Two folded posts in the middle of a compressor cabinet's long sides need an end closure, top and bottom, through which they bolt to the deck and the roof. The post is a 1.5 mm steel channel, 100 mm wide outside and 97 inside, open to the rear; measured from its outer face, its sides run back to 28 mm. Two M8 bolts stand 16 mm behind that face, 28 mm either side of the post's centre, and screw into nuts already fixed in deck or roof. Each post carries about 150 N of roof, cooler and fan, besides knocks from the doors. The cabinet stands indoors, and 1,200 closures are needed a year.

The load is small, so the part only has to give the bolts a firm seat and weld easily to thin sheet. I make it a flat plate of S235, laser-cut, 97 x 26.5 mm, which fills the channel from the inside of its face to the end of its sides and is welded in flush with the post's end. At 3 mm it is twice as thick as the post, so the bolt heads clamp on something stiffer than the sheet. The corners are rounded to 3 mm and clear the bends inside the post. The two holes are 9 mm, which gives the M8 bolts 1 mm to find their nuts; behind them 7.5 mm of plate remains. Nothing is folded, and the same plate serves both ends of both posts.

CAD program (CadQuery, mm):

```python
"""Centre plate."""

import cadquery as cq

FRAME_T = 1.5
POST = 100
REBATE = 28
POST_PLATE_T = 3
POST_BOLT_IN = 16
CENTRE_BOLT = 28
CLEAR = {4: 4.5, 5: 5.5, 6: 6.6, 8: 9, 10: 11, 12: 13.5, 16: 18.5}
CENTRE_HOLES = [(-CENTRE_BOLT, POST_BOLT_IN), (CENTRE_BOLT, POST_BOLT_IN)]


result = (
    cq.Workplane("XY")
    .center(0, (REBATE + FRAME_T) / 2)
    .rect(POST - 2 * FRAME_T, REBATE - FRAME_T)
    .extrude(POST_PLATE_T)
    .edges("|Z")
    .fillet(3)
    .cut(
        cq.Workplane("XY")
        .pushPoints(CENTRE_HOLES)
        .circle(CLEAR[8] / 2)
        .extrude(POST_PLATE_T)
    )
)
```
